Two wide nose plates carry the tilting head of a glass manipulator, and two closer arms and a boom tube carry the nose. This cross plate joins them. Heights are from the head's tilt axis.

In front, the nose plates are 12 mm thick, their outer faces 192 apart, and they butt against it from 50 below to 156 above. Behind, the arms are 12 thick with outer faces 104 apart, starting 35 below, and the 80 mm square boom tube is centred 50 above.

At full upward tilt two levers, 144 over their outer faces and free to float 1.25 sideways, lean back over the plate and come down to about 125 above the axis. The tilt actuator's 27 kN goes through it from nose plates to arms, and so does the moment of a 608 kg pane 770 ahead of it. It's a welded outdoor frame, 150 a year.

Force enters at the nose plates and leaves at the arms, 44 mm further in on each side, so this plate works in bending. Each side takes 13.5 kN. Over the 168 mm of height that is solid, and with 20 mm thickness, 13,500 × 44 / (168 × 20² / 6) = 53 MPa. The pane's 4.6 kN m comes on top and works mostly on the upper and lower edges, so the plate is S355, and the sum is to be tested.

The outline is 192 × 206 mm, flush with the nose plates' outer faces and edges, so they can be welded all along. From the top a notch 160 wide goes down to 118. The levers pass through it with about 7 mm below and 8 at each side, more than their float. The horns that remain back the upper ends of the nose plates.

It is flat, so the laser cuts it complete.

CAD program (CadQuery, mm):

```python
"""Bulkhead."""

import cadquery as cq

NOSE_Y = 84
NOSE_T = 12
NOSE_R = 50
NOSE_TOP = 156
BULKHEAD_T, BULKHEAD_NOTCH = 20, (80, 118)  # it leads the tilt actuator's pull from the plates to the arms


def make_bulkhead():
    outer, (notch, sill) = NOSE_Y + NOSE_T, BULKHEAD_NOTCH
    opening = (
        cq.Workplane("XY", origin=(0, sill, 0))
        .box(2 * notch, NOSE_TOP - sill, BULKHEAD_T, centered=(True, False, True))
        .edges("|Z and <Y")
        .fillet(6)
    )
    plate = (
        cq.Workplane("XY", origin=(0, -NOSE_R, 0))
        .box(2 * outer, NOSE_TOP + NOSE_R, BULKHEAD_T, centered=(True, False, True))
        .cut(opening)
    )
    return plate


result = make_bulkhead()
```
